This is the rear half of a palletizing robot's upper arm: it turns with the elbow shaft, is moved by a push rod at its tail, and carries the forearm in front. From the elbow's centre (x forward, y left, z up), the shaft is pressed in along y, with lands of 72 and 71 mm, between fork faces at y = ±104; the push rod's end, 56 wide and 124 across, is centred at (−458, −90, 40) on a pin with a 50 × 80 × 20 tapered bearing on each side, and the forearm's flange, 200 wide from z = −14 to 200, meets it at x = 275 with twelve M12 and two 10 mm dowels. The push rod pulls with 44 kN standing and 70 kN in fast moves, a flat cable bundle 105 wide must pass from below round the shaft at no less than 45 mm radius, and 300 housings are needed yearly.

The housing is a bent, hollow beam with a fork at one end, which suits a cored casting in ductile iron. The wall is 12 mm in the main.

The tail swings to the right, to y = −90, and ends in two ears of 44 mm. They leave 3 mm on each side of the push rod's end and hold the bearings and their seals.

The cable opening cuts the underside just where the beam bends hardest. Its corners are therefore rounded by 50 and 40 mm, and the floor beside it is over 20 mm thick. Inside, the shaft's hub is waisted to 90 mm across, which gives the bundle its 45 mm radius. Blends lead from the hub into the underside.

The front flange has its screws in two rows 184 mm apart, to take the forearm's bending as pull and push. A 144 × 124 opening lets the cables through, and a covered window on the right gives a hand access to them.

The model, in build123d:

```python
"""Elbow housing."""

import functools
import math
from collections import namedtuple
from build123d import *

CRANK_X, CRANK_Z = -458, 40  # tail pin from the elbow
DRAFT, STOCK, LEAD_IN, EDGE_BREAK = 1.5, 3, 0.8, 0.4
SEATED = 0.04
PITCH = {3: 0.5, 4: 0.7, 5: 0.8, 6: 1, 8: 1.25, 10: 1.5, 12: 1.75, 16: 2, 20: 2.5}
TOOLING = 8  # holes by which a casting is screwed to its fixture
MILL_POINT, JIG_POINT = 140, 118  # of the drills that end a blind hole
Ring = namedtuple("Ring", "d D w")  # a bearing, seal or nut: bore, outside, width
Cap = namedtuple("Cap", "d bore thick spigot abutment pcd count bolt")  # its spigot reaches the cup; inside the abutment's diameter the cage runs free
FORK_CAP, ELBOW_CAP = Cap(120, 80, 9, 13, 73, 100, 4, 6), Cap(156, 110, 12, 8, 103, 134, 6, 8)  # the fork's cap has a bolt circle of its own, so that it fits nowhere else
Pivot = namedtuple("Pivot", "name pair seal nut cap housing eye head head_pcd")  # overhung pin in a matched pair of tapered bearings
GREASE_WAY = (4, 35)
SEAL_LIP = 2
LAND_STEP = 1
Fork = namedtuple("Fork", "name bearing seal cap ear gap")  # a pin pressed into the middle link, one tapered bearing in each ear
LINK_FORK = Fork("Fork", Ring(50, 80, 20), Ring(60, 80, 8), FORK_CAP, 44, 3)
ELBOW_FORK = Fork("Elbow", Ring(70, 110, 25), Ring(85, 110, 10), ELBOW_CAP, 46, 4)
PUSH_Y = -90
TAIL_HALF = 28
ELBOW_HALF = 100
LINK_BOSS_R = 62
JOINT_X = 275
JOINT_Z = (-14, 200)
JOINT_BOLT_Z = (1, 185)
JOINT_BOLT_Y = (-80, -48, -16, 16, 48, 80)
UPPER_WALL = 10
ELBOW = [(-458, -14, 94, -159, -21, 14), (-380, 4, 122, -159, -21, 14), (-300, 15, 148, -150, -6, 14), (-200, 22, 176, -112, 58, 16), (-100, 18, 194, -92, 92, 16)]
ELBOW += [(0, -4, 197, -92, 92, 16), (110, -2, 197, -92, 92, 16), (262, -2, 196, -92, 92, 16)]
ELBOW_HUB_R, ELBOW_COVER, ELBOW_COVER_AT, ELBOW_WAY = 79, (146, 146), (168, 104), [(170, 50), (-130, 40)]  # the way's ends, with their corner radii
ELBOW_FLOOR = [(-240, -20, 0), (-240, 36, 0), (-130, 48, 60), (-40, 44, 60), (60, 28, 60), (250, 22, 0), (250, -20, 0)]  # it makes up for the way
ELBOW_BLEND, ELBOW_BLEND_HALF = [(-124, 60, 0), (-124, 24, 0), (-81, 17, 30), (-72, -24, 0), (66, -38, 0), (82, -1, 30), (132, 3, 0), (132, 60, 0)], 86  # from the hub into the underside
ELBOW_MARK_AT, ELBOW_MARK_SIZE = (14, 138, -57), (66, 28)  # a pad with two holes on the right side: place and slant; size
TAIL_SLOT = [(-560, -80, 0), (-250, -80, 0), (-292, 20, 20), (-384, 62, 30), (-384, 200, 0), (-560, 200, 0)]
ELBOW_DRUM = 45
DRUM_WIDTH = 112


def facing(normal, across):
    return lambda x, y, z: Location(Plane((x, y, z), across, normal))


left, right = facing((0, 1, 0), (1, 0, 0)), facing((0, -1, 0), (1, 0, 0))
front = facing((1, 0, 0), (0, 1, 0))
HERE = Location()


def up(z):
    return Pos(0, 0, z)


def polar(r, degrees):
    return r * math.cos(math.radians(degrees)), r * math.sin(math.radians(degrees))


def circle(at, pcd, count, start=None):
    """Places on a bolt circle; count may be a list of angles."""
    angles = [(180 / count if start is None else start) + 360 * k / count for k in range(count)] if isinstance(count, int) else count
    return [at * Pos(*polar(pcd / 2, a)) for a in angles]


def corners(at, wide, high):
    return [at * Pos(u * wide / 2, v * high / 2) for u in (-1, 1) for v in (-1, 1)]


def mirrored(half):
    return [*half, *[(u, -v, r) for u, v, r in half[::-1] if v]]


def oblong(u0, u1, v0, v1, r):
    return [(u0, v0, r), (u1, v0, r), (u1, v1, r), (u0, v1, r)]


def window(wide, high, r, u=0, v=0):
    return oblong(u - wide / 2, u + wide / 2, v - high / 2, v + high / 2, r)


def radial(r, degrees, z):
    return Rot(0, 0, degrees) * front(r, 0, z)


def ears(x, y, z, half, f):
    return [side(x, y, z) * up(half + f.gap + f.ear) for side in (left, right)]


SLOPE = math.tan(math.radians(DRAFT))
ACROSS = {"Z": lambda u, v, w: Vector(u, v, w), "Y": lambda u, v, w: Vector(u, w, v), "X": lambda u, v, w: Vector(w, u, v)}


def outline(points, place, eased=False):
    """A closed wire of lines and corner radii; place turns (u, v) into a point. Eased corners are cubic, for lofts."""
    spots, bends = [Vector(*p[:2]) for p in points], []
    for k, here in enumerate(spots):
        a, b = (spots[k - 1] - here).normalized(), (spots[(k + 1) % len(spots)] - here).normalized()
        r, half = points[k][2] if len(points[k]) > 2 else 0, math.radians(a.get_angle(b)) / 2
        reach = r / math.tan(half) if r else 0
        middle = here + (a + b).normalized() * (r / math.sin(half) - r) if r else None
        bends.append([q and place(q.X, q.Y) for q in (here + a * reach, middle, here + b * reach)])
    edges = []
    for (start, middle, end), following in zip(bends, bends[1:] + bends[:1]):
        if middle and eased:
            rise, lead = (middle - (start + end) / 2) * 4 / 3, (end - start) * 0.24
            edges.append(Edge.make_bezier(start, start + lead + rise, end - lead + rise, end))
        elif middle:
            edges.append(Edge.make_three_point_arc(start, middle, end))
        edges += [Edge.make_line(end, following[0])] if (end - following[0]).length > 1e-6 else []
    return Wire(edges)


def prism(points, w0, w1, axis="Y", edge=0):
    """An outline drawn straight along an axis, its end edges rounded."""
    way = ACROSS[axis](0, 0, 1)
    solid = Solid.extrude(Face(outline(points, lambda u, v: ACROSS[axis](u, v, w0))), way * (w1 - w0))
    return solid.fillet(edge, [e for f in solid.faces().filter_by(Axis((0, 0, 0), way)) for e in f.edges()]) if edge else solid


def spun(points, at=HERE):
    """An outline (radius, height, corner radius) turned about the z of a place."""
    return at * Solid.revolve(Face(outline(points, lambda r, z: Vector(r, 0, z))), 360, Axis.Z)


def rod(at, d, z0, z1):
    return at * up(z0) * Solid.make_cylinder(d / 2, z1 - z0)


def boss(at, r, z0, z1, parting, edge=3):
    """A round boss along the z of a place, with draft away from the parting."""
    waist = [(r, parting)] if z0 < parting < z1 else []
    parting = min(max(parting, z0), z1)
    return spun([(0, z0), (r - SLOPE * (parting - z0), z0, edge * (parting > z0)), *waist, (r - SLOPE * (z1 - parting), z1, edge * (parting < z1)), (0, z1)], at)


def evenly(rows, step=45):
    """Rows at even steps, on curves through the given ones that never overshoot them."""
    rates = [[(v - u) / (b[0] - a[0]) for u, v in zip(a, b)] for a, b in zip(rows, rows[1:])]
    slopes = [rates[0], *([2 * p * q / (p + q) if p * q > 0 else 0 for p, q in zip(a, b)] for a, b in zip(rates, rates[1:])), rates[-1]]
    count, out = max(round(abs(rows[-1][0] - rows[0][0]) / step), 4), []
    for i in range(count + 1):
        s = rows[0][0] + (rows[-1][0] - rows[0][0]) * i / count
        k = min(range(len(rows) - 1), key=lambda j: abs(s - rows[j][0]) + abs(s - rows[j + 1][0]) - abs(rows[j + 1][0] - rows[j][0]))
        h = rows[k + 1][0] - rows[k][0]
        t = (s - rows[k][0]) / h
        out.append([(1 + 2 * t) * (1 - t) ** 2 * a + t * (1 - t) ** 2 * h * p + t * t * (3 - 2 * t) * b + t * t * (t - 1) * h * q for a, b, p, q in zip(rows[k], rows[k + 1], slopes[k], slopes[k + 1])])
    return out


def beam(rows, axis, wall=0, ridge=True):
    """A link lofted along X or Z through rows (station, low, high, y0, y1, corner radius), with draft from its middle; with wall, the room inside."""
    wires = []
    for s, a, b, y0, y1, r in evenly(rows):
        a, b, y0, y1, r = a + wall, b - wall, y0 + wall, y1 - wall, max(r - wall, 6)
        lean, mid = SLOPE * (y1 - y0) / 2 * ridge, (y0 + y1) / 2
        points = [(a + lean, y0, r), (b - lean, y0, r), *[(b, mid)] * ridge, (b - lean, y1, r), (a + lean, y1, r), *[(a, mid)] * ridge]
        wires.append(outline(points, lambda u, y: Vector(s, y, u) if axis == "X" else Vector(u, y, s), True))
    return Solid.make_loft(wires)


Cut = namedtuple("Cut", "kind at d depth other lead", defaults=(0, 0, 0))


def spot(at, d, cored=0, over=STOCK + 2):
    """A round machined face."""
    return [Cut("spot", a, d, over, cored) for a in (at if isinstance(at, list) else [at])]


def flat(at, wide, high, r=10, over=STOCK + 5):
    """An oblong machined face."""
    return [Cut("flat", at, wide, over, high, r)]


def rim(at, d):
    """The broken edge round a machined face, whose middle lies within this diameter."""
    return [Cut("rim", a, d) for a in (at if isinstance(at, list) else [at])]


def deburred(holes):
    """Holes that stay open, with their mouths countersunk."""
    return [hole._replace(lead=EDGE_BREAK) for hole in holes]


def bore(at, d, depth, cored=None, lead=LEAD_IN):
    return [Cut("bore", at, d, depth, d - 2 * STOCK if cored is None else cored, lead)]


def drilled(places, d, depth, point=MILL_POINT):
    return [Cut("drill", at, d, depth, point) for at in places]


def tooling(spots, y0, y1, depth=None):
    """Holes along y through these spots (x, z), from both sides if they have a depth."""
    return drilled([side(x, y, z) for x, z in spots for side, y in ((left, y1), (right, y0))[:2 if depth else 1]], TOOLING, depth or y1 - y0 + 1)


def reamed(places, d, depth, point=MILL_POINT):
    return [Cut("ream", at, d, depth, point) for at in places]


def tapped(places, d, depth, pitch=None):
    return [Cut("tap", at, d, depth, pitch or PITCH[d]) for at in places]


def pilot(cut):
    """Diameter and full depth of the drilling under a thread or a reamed hole."""
    return (round((cut.d - cut.other) * 10 + 0.01) / 10, cut.depth + 2 * cut.other) if cut.kind == "tap" else (round(20 * (cut.d - 0.2)) / 20, cut.depth + 0.52)


def removed(cut):
    r, point = cut.d / 2, 1 / math.tan(math.radians(cut.other if cut.kind in ("drill", "ream") else MILL_POINT) / 2)
    if cut.kind == "flat":
        return cut.at * prism(window(cut.d, cut.other, cut.lead), 0, cut.depth, "Z")
    if cut.kind == "tenon":
        return cut.at * (prism(window(cut.d + 30, cut.other + 30, 0), -cut.depth, 2, "Z") - prism(window(cut.d, cut.other, cut.lead), -cut.depth, 2, "Z"))
    if cut.kind == "spot":
        return rod(cut.at, cut.d, 0, cut.depth)
    if cut.kind == "spigot":
        return spun([(r, -cut.depth), (cut.other / 2, -cut.depth), (cut.other / 2, 1), (r - cut.lead - 1, 1), (r, -cut.lead)], cut.at)
    mouth = [(r + cut.lead + 0.2, 0.2), (r, -cut.lead)] if cut.lead else [(r, 0.2)]
    floor = [(0, -cut.depth - r * point * (cut.kind == "drill"))]
    if cut.kind in ("tap", "ream"):
        d, depth = pilot(cut)
        floor = [(d / 2, -cut.depth), (d / 2, -depth), (0, -depth - d / 2 * point)]
    return spun([(0, 0.2), *mouth, (r, -cut.depth), *floor], cut.at)


def rim_wires(part, cut):
    """The outlines of the faces that a rim runs round."""
    plane = Plane(cut.at)
    middles = [(face, plane.to_local_coords(face.center())) for face in part.faces().filter_by(plane)]
    return [face.outer_wire() for face, middle in middles if abs(middle.Z) < 0.01 and middle.length < cut.d / 2]


def machine(cuts):
    """Takes the features out of the part that is being built: faces first, then bores, then holes."""
    for cut in (c for c in cuts if c.kind in ("flat", "tenon")):
        add(removed(cut), mode=Mode.SUBTRACT)
    for kinds in (("spot", "spigot"), ("bore", "sink"), ("drill", "ream", "tap")):
        if tools := [removed(c) for c in cuts if c.kind in kinds]:
            add(tools, mode=Mode.SUBTRACT)


def cored(shell, rooms):
    with BuildPart() as casting:
        add(shell)
        add(rooms, mode=Mode.SUBTRACT)
    return casting.part


def cap_holes(at, cap):
    return circle(at, cap.pcd, cap.count)


def ear_cuts(at, f, face=None):
    return spot(at, face or f.cap.d + 12, f.bearing.D - 2 * STOCK) + rim(at, f.cap.d) + bore(at, f.bearing.D - SEATED, f.ear - SEAL_LIP) + tapped(cap_holes(at, f.cap), f.cap.bolt, 2 * f.cap.bolt + 2)


def outlet(at, pivot, r, angle):
    """The mouth of a pivot's grease outlet, on a boss of radius r, level with the room between bearing and seal."""
    depth = pivot.housing if isinstance(pivot, Pivot) else pivot.ear
    return at * radial(r, angle, SEAL_LIP + pivot.seal.w + 2.5 - depth)


def outlet_holes(*mouths):
    return drilled(mouths, *GREASE_WAY, JIG_POINT) + tapped(mouths, 10, 11, 1)


def middle_cuts(x, y, z, half, f, d):
    """Both faces and the pin's stepped bore of the link inside a fork."""
    core = f.bearing.d - 2 * STOCK
    near, far = left(x, y + half, z), right(x, y - half, z)
    return spot([near, far], d, core) + bore(near, f.bearing.d + 2 * LAND_STEP, half + 1, core) + bore(far, f.bearing.d + LAND_STEP, half + 1, core)


def cover_holes(at, size):
    return corners(at, size[0] - 20, size[1] - 20)


def cover_cuts(at, size, depth=11):
    return tapped(cover_holes(at, size), 6, depth)


def cover_pad(at, size, depth, stock=0):
    return at * prism(window(size[0] + 2, size[1] + 2, 13), -depth, stock, "Z")


def cover_way(at, size, depth):
    return at * prism(window(size[0] - 36, size[1] - 36, min(size) / 6), -depth, STOCK + 4, "Z")


TAIL_EARS = ears(CRANK_X, PUSH_Y, CRANK_Z, TAIL_HALF, LINK_FORK)
TAIL_OUTLETS = [outlet(at, LINK_FORK, LINK_BOSS_R + 1, 180) for at in TAIL_EARS]
JOINT_FACE = front(JOINT_X, 0, sum(JOINT_Z) / 2)
JOINT_HOLES = [front(JOINT_X, y, z) for y in JOINT_BOLT_Y for z in JOINT_BOLT_Z]
JOINT_PINS = [front(JOINT_X, y, sum(JOINT_Z) / 2) for y in (-88, 88)]
ELBOW_COVER_FACE = right(ELBOW_COVER_AT[0], ELBOW[-1][3] - 2, ELBOW_COVER_AT[1])
ELBOW_PAD = left(172, ELBOW[-1][4] + 4, 86)
ELBOW_MARK = right(ELBOW_MARK_AT[0], ELBOW[-1][3] - 4, ELBOW_MARK_AT[1]) * Rot(0, 0, ELBOW_MARK_AT[2])
ELBOW_PAD_HOLES = deburred(tapped([ELBOW_PAD * Pos(0, v) for v in (-15, 15)], 6, 19))
ELBOW_TOOLING = tooling([(-355, 92)], -160, -18, 30)


@functools.cache
def elbow_housing_shell():
    with BuildPart() as shell:
        add(beam(ELBOW, "X"))
        add([boss(at, LINK_BOSS_R + 1, -2 - LINK_FORK.ear, STOCK, -20) for at in TAIL_EARS])
        add(prism(TAIL_SLOT, PUSH_Y - TAIL_HALF - LINK_FORK.gap, PUSH_Y + TAIL_HALF + LINK_FORK.gap), mode=Mode.SUBTRACT)
        add(boss(left(0, 0, 0), ELBOW_HUB_R + 1, -ELBOW_HALF - STOCK, ELBOW_HALF + STOCK, 0))
        add(prism(ELBOW_BLEND, -ELBOW_BLEND_HALF, ELBOW_BLEND_HALF, "Y", 8))
        add(prism(window(2 * ELBOW_HALF, JOINT_Z[1] - JOINT_Z[0], 12, 0, sum(JOINT_Z) / 2), JOINT_X - 32, JOINT_X + STOCK, "X"))
        add(cover_pad(ELBOW_COVER_FACE, [size - 4 for size in ELBOW_COVER], 10, STOCK))  # the cover overhangs its milled edge
        add(ELBOW_PAD * prism(window(36, 56, 10), -8, 0, "Z", 2))
        add(ELBOW_MARK * prism(window(*ELBOW_MARK_SIZE, 12), -8, 0, "Z", 2))
    return shell.part


@functools.cache
def elbow_housing_rooms():
    with BuildPart() as room:
        add(beam([(-368, 58, 124, -159, -21, 14), (-300, 30, 146, -148, -8, 14), (-235, 26, 162, -120, 22, 16), (-170, 24, 180, -102, 64, 16), *ELBOW[4:-1], (JOINT_X - 34, *ELBOW[-1][1:])], "X", UPPER_WALL + 2, False))
        add(rod(left(0, 0, 0), 2 * ELBOW_HUB_R - 40, -110, 110), mode=Mode.SUBTRACT)
        add(prism(ELBOW_FLOOR, -160, 110), mode=Mode.SUBTRACT)
        add(ELBOW_MARK * prism(window(*ELBOW_MARK_SIZE, 12), -22, 0, "Z", 3), mode=Mode.SUBTRACT)
        add(prism(window(144, 124, 16, 0, sum(JOINT_Z) / 2), JOINT_X - 45, JOINT_X + STOCK + 2, "X"))
    way = prism(mirrored([(x, DRUM_WIDTH / 2, r) for x, r in ELBOW_WAY]), -95, 70, "Z") - rod(left(0, 0, 0), 2 * ELBOW_DRUM, -110, 110)
    return [room.part, way, cover_way(ELBOW_COVER_FACE, ELBOW_COVER, 24), rod(left(0, 0, 0), ELBOW_FORK.bearing.d - 2 * STOCK, -106, 106), rod(left(CRANK_X, PUSH_Y, CRANK_Z), LINK_FORK.bearing.D - 2 * STOCK, -80, 80)]


def elbow_housing_cuts():
    cuts = middle_cuts(0, 0, 0, ELBOW_HALF, ELBOW_FORK, 2 * ELBOW_HUB_R + 6) + [c for at in TAIL_EARS for c in ear_cuts(at, LINK_FORK)] + outlet_holes(*TAIL_OUTLETS)
    cuts += rim([side(0, 0, 0) * up(ELBOW_HALF) for side in (left, right)], 2 * ELBOW_HUB_R)
    cuts += cover_cuts(ELBOW_COVER_FACE, ELBOW_COVER) + deburred(tapped([ELBOW_MARK * Pos(u, 0) for u in (-19, 19)], 10, 12))
    return cuts + flat(ELBOW_COVER_FACE, ELBOW_COVER[0] + 2, ELBOW_COVER[1] + 12) + flat(JOINT_FACE, 230, 244, 25) + tapped(JOINT_HOLES, 12, 24) + reamed(JOINT_PINS, 10, 13)


blank = cored(elbow_housing_shell(), elbow_housing_rooms())
cuts = elbow_housing_cuts() + ELBOW_PAD_HOLES + ELBOW_TOOLING

with BuildPart() as piece:
    add(blank)
    machine(cuts)
    if edges := [edge for cut in cuts if cut.kind == "rim" for wire in rim_wires(piece.part, cut) for edge in wire.edges()]:
        chamfer(edges, EDGE_BREAK)

result = piece.part
```
